- Carries a lead screw's nut and pushes a pin that turns a spectrophotometer's grating; 0.01 mm of error is 0.22 nm.
- Datum: the screw's axis, with x = 0 at the pushing face and x positive away from the pin.
- Below: a ball-guide carriage, top at z = -18, centre at x = 23, with four M3 threads 3 mm deep, 10 mm apart along x and 15 across.
- Nut: flange 22 mm across and 3.5 thick, 10.2 mm spigot 1.5 long behind it, two M3 screws 16 mm apart. The screw is 8 mm.
- Pin: 5 mm steel, upright, top at z = -3. It touches the face between 16 and 36 mm from the axis, on the side of negative y (z is up), and slides along it.
- The pin's arm, top at z = -14, passes beneath the face and the screw to a pivot on the other side. At the home end of the travel it reaches x = 7 within 12 mm of the axis.
- Push 3 N, travel 54 mm, greased.
- 1,000 a year.

The pin wanders 20 mm along the face, so a face 1 mm in 1,000 out of square costs 0.02 mm, or 0.44 nm. That calls for one solid block: aluminium bar, milled, with the sole cut first and used as the reference that sets the face upright and places the nut's seat. The sole can't set the face square to the travel: the 3.4 mm holes let the slider turn on its carriage by 0.2 mm at 9 mm from the centre, or 22 mm in 1,000, which costs 0.44 mm, or nearly 10 nm. So the face and the body's long side away from the wing must be milled square to each other in one clamping. Before the four carriage screws are tightened, that side is run past a dial gauge and set to within 0.03 mm over 30 mm. Anodising and grease protect the face from the sliding steel pin.

The body sits on the carriage. A wing beside it forms the pushing face, 30 mm wide, covering 12 to 42 mm from the axis. The wing's underside is at z = -12, 2 mm above the arm, and its face overlaps the pin by 9 mm of height.

The nut's seat lies 8 mm behind the face, so the flange and its screw heads do not stand out of it. The body starts there too: its sole is 4 mm lower than the arm's top, and it clears the arm's side by 1 mm at the home end. A 9 mm bore clears the screw. Four counterbored holes from the top take M3 x 25 screws, which enter the carriage by 2.5 mm.

The part in CadQuery (millimetres):

```python
"""Slider. About the lead screw, right above the ball guide; its face at x = 0 bears on the sine arm's pin. Face and screw run in low-vapour grease."""

import cadquery as cq

CLEAR, PITCH = {2: 2.4, 3: 3.4, 4: 4.5}, {2: 0.4, 3: 0.5, 4: 0.7, 5: 0.8}
BLIND = {2: (6, 8), 3: (8, 10)}  # tapped and drilled depths
RIM_Z = 50
CHASSIS_T = 3
DECK = RIM_Z + CHASSIS_T
BENCH_T = 8
BENCH_Z = DECK + BENCH_T
SCREW_Z = 89
CARRIAGE_H, CARRIAGE_AT, CARRIAGE_HOLES, CARRIAGE_SINK = 10, 23, (10, 15), (6, 6.5)
SLIDER_L, SLIDER_TOP, SLIDER_END, SLIDER_STEP, SLIDER_SOLE = 40, 11, -42, 6, BENCH_Z + CARRIAGE_H - SCREW_Z
SCREW_BORE, NUT_SEAT, NUT_PITCH = 9, (10.5, 2), 16
NUT_SCREWS = [(-NUT_PITCH / 2, 0), (NUT_PITCH / 2, 0)]
NUT_SUNK = 8
NUT_ROOM = 12


def block(x0, x1, y0, y1, z0, z1):
    return cq.Workplane("XY", origin=(x0, y0, z0)).box(x1 - x0, y1 - y0, z1 - z0, centered=False)


def blind_thread(body, d, place, points):
    """Down from each place."""
    for size, depth in zip((d, d - PITCH[d]), BLIND[d]):
        body = body.copyWorkplane(place).pushPoints(points).hole(size, depth)
    return body


nut_face = cq.Workplane("ZY", origin=(NUT_SUNK, 0, 0))
top_face = cq.Workplane("XY", origin=(CARRIAGE_AT, 0, SLIDER_TOP))

slider = block(0, SLIDER_L, SLIDER_END, -NUT_ROOM, SLIDER_SOLE + SLIDER_STEP, SLIDER_TOP).union(
    block(NUT_SUNK, SLIDER_L, -NUT_ROOM, NUT_ROOM, SLIDER_SOLE, SLIDER_TOP)
)
slider = (
    slider.copyWorkplane(nut_face)
    .pushPoints([(0, 0)])
    .cboreHole(SCREW_BORE, *NUT_SEAT)
    .copyWorkplane(top_face)
    .rarray(*CARRIAGE_HOLES, 2, 2)
    .cboreHole(CLEAR[3], *CARRIAGE_SINK)
)
slider = blind_thread(slider, 3, nut_face, NUT_SCREWS)

result = slider
```
